- Two of these space and join the end plates of a tube pump head. On one of them, eight tube cassettes also hook.
- Datum: the middle between the plates.
- The plates' inner faces must stand at ±40 mm. Each has a round seat, 6.05 mm across and 3 mm deep, with a 3.4 mm hole behind it for an M3 screw, which reaches 6 mm past the seat's floor.
- The hooks have a 3.1 mm inside radius and turn on the rod when a cassette is swung off. They fill nearly all of the 80 mm.
- Each hook pulls sideways with about 26 N (estimate). Any bending opens the pump's squeeze gap.
- Wet now and then with reagent.
- 240 a year.

Stiffness decides the material. Eight hooks pull with 208 N spread over 80 mm. On a 6 mm rod that gives 208 x 80/8 over 21 mm³ = 98 MPa, and a bow of 0.11 mm in stainless steel. Aluminium would bow by 0.3 mm, and so open the pump's gap further. Stainless also stands reagent and the hooks' rubbing.

The rod is plain, 6 mm throughout, so it fits seats and hooks without steps. Its length of 86 mm reaches the floors of both seats and sets the plates 80 mm apart.

Each end has an M3 thread 8 mm deep, 2 mm more than the screw needs, and a 0.3 mm chamfer to find its seat. Grade 303 turns and taps freely, and the rods are passivated.

The part in OpenSCAD (millimetres):

```openscad
// Tie rod.

$fn = 96;
eps = 0.01;

PITCH = 0.5;  // M3
END_CHAMFER = 0.3;
CHANNELS = 8;
CASSETTE_PITCH = 10;
HEAD_GAP = CHANNELS * CASSETTE_PITCH;
ROD_D = 6;
ROD_SEAT_L = 3;
ROD_THREAD_D = 3;
ROD_THREAD = 8;
ROD_L = HEAD_GAP + 2 * ROD_SEAT_L;

function pilot_depth(depth) = depth + 3 * PITCH;

// Plain hole that goes down from z = 0 into the piece.
module hole(d, depth) {
    translate([0, 0, -depth])
        cylinder(d = d, h = depth + eps);
}

// Blind thread, with the core hole three pitches deeper.
module tapped(d, depth) {
    hole(d - PITCH, pilot_depth(depth));
    hole(d, depth);
}

module tie_rod() {
    difference() {
        hull() {
            cylinder(d = ROD_D, h = ROD_L - 2 * END_CHAMFER, center = true);
            cylinder(d = ROD_D - 2 * END_CHAMFER, h = ROD_L, center = true);
        }
        for (end = [0, 1])
            mirror([0, 0, end])
                translate([0, 0, ROD_L / 2])
                    tapped(ROD_THREAD_D, ROD_THREAD);
    }
}

tie_rod();
```
